The fixed part of a small outrunner motor holds the bearings and the stator on a quadcopter's arm. 8,000 a year.

Heights in mm above the arm:
- The arm is 4 mm thick. M3 x 7 screws come up through it on a cross of 16 and 19 mm pitch, 45° from the arm's axis. It has a 7.5 mm relief hole for the shaft's end.
- Two ball bearings 3 x 8 x 3, bonded, at 0.2 to 3.2 and 8 to 11.
- Stator: bore 10.05, bonded, its underside at 4.6; its windings reach down to 3.6.
- The rotor's ring, 27.9 outside, starts at 3.5. A 7 mm shaft flange turns at 11.3.
- Three 1.6 mm wires leave along the arm.
- Upward thrust 9.5 N, torque 0.125 N m.
- Air must pass up into the windings.

Both bearing seats must be true to each other and to the stator, so this is a turned piece, in 7075-T6 aluminium, milled afterwards and anodised black.

A tube 10 mm outside carries the stator, which rests on an 11.4 mm collar at 4.6 mm. The bearing seats are 8.03 mm, with room for retaining compound. Between them the bore narrows to 6.6 mm. The lower bearing pushes up against that shoulder, so thrust doesn't rely on the bond. The tube ends at 10.8 mm, clear of the turning flange.

Four spokes, 6 mm wide and 3 mm thick, lie over the screw holes and leave 1.5 mm beside each thread. A 7 mm screw through the 4 mm arm ends flush with the spoke, below the windings. The openings between spokes admit air. The outer rim starts 2 mm above the arm, so the 1.6 mm wires pass beneath it. It ends at 3 mm, 0.5 mm below the rotor.

The model, in build123d:

```python
"""Motor base."""

import math
from build123d import *

M3 = 3
EDGE = 0.3  # lead-in chamfer of turned pieces
MOTOR_PITCH = (16, 19)  # the standard cross of 22 mm motors
MOTOR_CLOCK = 45  # the leads leave between two spokes
MOTOR_D = 27.9
SPOKE_W, SPOKE_H, SPOKE_R = 6, 3, 12.2
RIM_Z = 2
VENT_IN, VENT_OUT, VENT_R = 6, 12.6, 1.3
TUBE_D, TUBE_BORE, TUBE_TOP, TUBE_COLLAR_D = 10, 6.6, 10.8, 11.4
BEARING_W = 3
BEARING_Z = (0.2, 8)
BEARING_SEAT_D = 8.03
STATOR_Z = 4.6


def polar(radius, angle):
    return radius * math.cos(math.radians(angle)), radius * math.sin(math.radians(angle))


def corner_arc(before, corner, after):
    """Start, middle and end of the arc that rounds a corner (x, y, radius)."""
    tip, radius = Vector(corner[:2]), corner[2]
    back, on = ((Vector(other[:2]) - tip).normalized() for other in (before, after))
    if not radius:
        return tip, tip, tip
    half = math.radians(back.get_angle(on)) / 2
    reach = radius / math.tan(half)
    return tip + back * reach, tip + (back + on).normalized() * (radius / math.sin(half) - radius), tip + on * reach


def rounded(corners):
    """A polygon with its own radius at each corner."""
    arcs = [corner_arc(*three) for three in zip(corners[-1:] + corners, corners, corners[1:] + corners[:1])]
    with BuildSketch() as outline:
        with BuildLine():
            for (start, middle, end), (following, _, _) in zip(arcs, arcs[1:] + arcs[:1]):
                if start != end:
                    ThreePointArc(start, middle, end)
                Line(end, following)
        make_face()
    return outline.sketch


def polygon(corners):
    return rounded([(x, y, 0) for x, y in corners])


def turned(profile):
    """A solid of revolution about z, from its (radius, height) corners."""
    section = polygon(profile)
    with BuildPart() as body:
        with BuildSketch(Plane.XZ):
            add(section)
        revolve(axis=Axis.Z)
    return body.part


MOTOR_HOLES = [polar(MOTOR_PITCH[k % 2] / 2, MOTOR_CLOCK + 90 * k) for k in range(4)]


def motor_vent():
    """One opening between two spokes of the motor base."""
    with BuildSketch() as vent:
        Circle(VENT_OUT)
        Circle(VENT_IN, mode=Mode.SUBTRACT)
        with Locations(Rot(Z=-MOTOR_CLOCK) * Pos(SPOKE_W / 2, SPOKE_W / 2)):
            Rectangle(MOTOR_D, MOTOR_D, align=Align.MIN, mode=Mode.INTERSECT)
        fillet(vent.vertices(), VENT_R)
    return vent.sketch


seat, tube = BEARING_SEAT_D / 2, TUBE_D / 2
body = turned([(seat, EDGE), (seat + EDGE, 0), (SPOKE_R, 0), (SPOKE_R, RIM_Z), (MOTOR_D / 2, RIM_Z), (MOTOR_D / 2, SPOKE_H),
               (TUBE_COLLAR_D / 2, SPOKE_H), (TUBE_COLLAR_D / 2, STATOR_Z), (tube, STATOR_Z), (tube, TUBE_TOP - EDGE), (tube - EDGE, TUBE_TOP),
               (seat + EDGE, TUBE_TOP), (seat, TUBE_TOP - EDGE), (seat, BEARING_Z[1]), (TUBE_BORE / 2, BEARING_Z[1]),
               (TUBE_BORE / 2, BEARING_Z[0] + BEARING_W), (seat, BEARING_Z[0] + BEARING_W)])
vent = motor_vent()
with BuildPart() as base:
    add(body)
    with BuildSketch():
        with PolarLocations(0, 4):
            add(vent)
    extrude(amount=SPOKE_H, mode=Mode.SUBTRACT)
    with Locations(*MOTOR_HOLES):
        Hole(M3 / 2)

result = base.part
```
